A signal lead of 4.8 mm runs along the top of a motor's encoder cover, under a small plastic hood, and turns down through a 10 mm hole in the 5 to 6 mm thick wall; joint and lead must be sealed to IP55, and the wires kept off the hole's edge. Let the hole's centre on the cover be the origin, with the lead leaving along −x at a height of 3.9 mm: the hood's rim stops at 1.25 mm on 4.6 mm collars at (7, −4) and (−10, 7.5) and on a 3 mm heel at (3, 8.1), its tunnel is 6.3 mm wide inside from x −7 to −10 mm, and a 6 mm ferrule on the lead lies from x −3.2 to −5.8 mm, stopped by a 1 mm rib across the tunnel from x −5.9 to −6.9 mm. The wires form a bundle of about 3.5 mm, and one seal goes into each of 30,000 motors a year.

Three jobs lie within 15 mm of each other: a gasket, a bush on the lead and a lining for the hole. Made as one nitrile moulding they have no joints to leak, and the sleeve in the hole also places the gasket before the hood goes on.

The gasket is 1.6 mm thick and is stopped at 1.25 mm by the hood's collars and heel, a 22% squeeze. It follows the hood's foot, with an arm 7 mm wide out to both screws and 4.7 mm holes for the collars.

The bush is 6.8 mm across in a 6.3 mm tunnel, so its 1 mm wall is pressed by 0.25 mm onto the lead along 3 mm. Its flanks lean out by 2° down to the gasket, which lets the hood close from above. A hollow toward the hole clears the ferrule.

The sleeve is 10 mm outside and reaches 6.5 mm down, right through the hole. Its 7 mm bore leaves the wires free to bend down without touching metal at the top edge. On the side away from the lead the wall is up to 5.85 mm thick, so there a 5.5 mm sleeve would stop 0.35 mm short and leave the hole's lower edge bare. At 6.5 mm it stands out 0.65 mm below that edge, and further all round the rest.

The model, in CadQuery:

```python
"""Encoder seal. The hole's centre on the cover lies at (1.5, 8.5, 0) here, and the lead leaves along -x."""

import math

import cadquery as cq

COVER_HOLE_D, COVER_HOLE_XY = 10, (1.5, 8.5)  # the plug on the lead's wires passes through the hole end first
SEAL_T = 1.6
COLLAR_OD = 4.6
HOOD_DRAFT = 2
STOP_RIB_T = 1
TUNNEL_D = 8.8
SMALL_SCREW_X = 8.5
SMALL_SCREW_Y = 4.5
SMALL_EAR_W = 7
FAR_SCREW_Y = 16
SKIRT_D = 13
SIGNAL_LEAD_D, SIGNAL_LEAD_Z, SIGNAL_BUSH_D, SIGNAL_BUSH_FROM, SIGNAL_BUSH_L = 4.8, 3.9, 6.8, 7, 3  # the lead leaves to the far side
SIGNAL_FERRULE = (6, 2.6)
SLEEVE_BORE, SLEEVE_L = 7, 6.5  # the seal lines the cover's hole, and stands out below its wall of up to 5.85
TUNNEL_L = SIGNAL_BUSH_FROM + SIGNAL_BUSH_L
HOLE_X, HOLE_Y = COVER_HOLE_XY


def polar(r, angle):
    return r * math.cos(math.radians(angle)), r * math.sin(math.radians(angle))


def slope(angle):
    return math.tan(math.radians(angle))


SMALL_SCREWS = [(SMALL_SCREW_X, SMALL_SCREW_Y), (-SMALL_SCREW_X, FAR_SCREW_Y)]


def arch(d, z, start, length):
    """A cable bush's shape: round about the cable at height z, with flanks that lean out to the floor."""
    x, rise = polar(d / 2, HOOD_DRAFT)
    foot = x + (z + rise) * slope(HOOD_DRAFT)
    return (
        cq.Workplane("YZ", origin=(HOLE_X - start, HOLE_Y, 0))
        .moveTo(-foot, 0)
        .lineTo(-x, z + rise)
        .threePointArc((0, z + d / 2), (x, z + rise))
        .lineTo(foot, 0)
        .close()
        .extrude(-length)
    )


def small_ears():
    dx, dy = 2 * SMALL_SCREW_X, SMALL_SCREW_Y - FAR_SCREW_Y
    return (
        cq.Workplane("XY")
        .center(0, (SMALL_SCREW_Y + FAR_SCREW_Y) / 2)
        .slot2D(math.hypot(dx, dy) + SMALL_EAR_W, SMALL_EAR_W, math.degrees(math.atan2(dy, dx)))
        .extrude(SEAL_T)
    )


def tunnel_foot():
    return (
        cq.Workplane("XY", origin=(HOLE_X, HOLE_Y, 0))
        .circle(SKIRT_D / 2)
        .extrude(SEAL_T)
        .moveTo(-TUNNEL_L / 2, 0)
        .rect(TUNNEL_L, TUNNEL_D + 0.6)
        .extrude(SEAL_T)
    )


screw_holes = cq.Workplane("XY").pushPoints(SMALL_SCREWS).circle(COLLAR_OD / 2 + 0.05).extrude(SEAL_T)

sleeve = cq.Workplane("XY", origin=(HOLE_X, HOLE_Y, -SLEEVE_L))
lead = cq.Workplane("YZ", origin=(HOLE_X, HOLE_Y, SIGNAL_LEAD_Z))

result = (
    small_ears()
    .union(tunnel_foot())
    .cut(screw_holes)
    .union(sleeve.circle(COVER_HOLE_D / 2).extrude(SLEEVE_L))
    .cut(sleeve.circle(SLEEVE_BORE / 2).extrude(SLEEVE_L + SEAL_T))
    .union(arch(SIGNAL_BUSH_D, SIGNAL_LEAD_Z, SIGNAL_BUSH_FROM, SIGNAL_BUSH_L))
    .cut(lead.circle(SIGNAL_LEAD_D / 2).extrude(-TUNNEL_L))
    .cut(lead.circle(SIGNAL_FERRULE[0] / 2).extrude(-(SIGNAL_BUSH_FROM - STOP_RIB_T)))
)
```
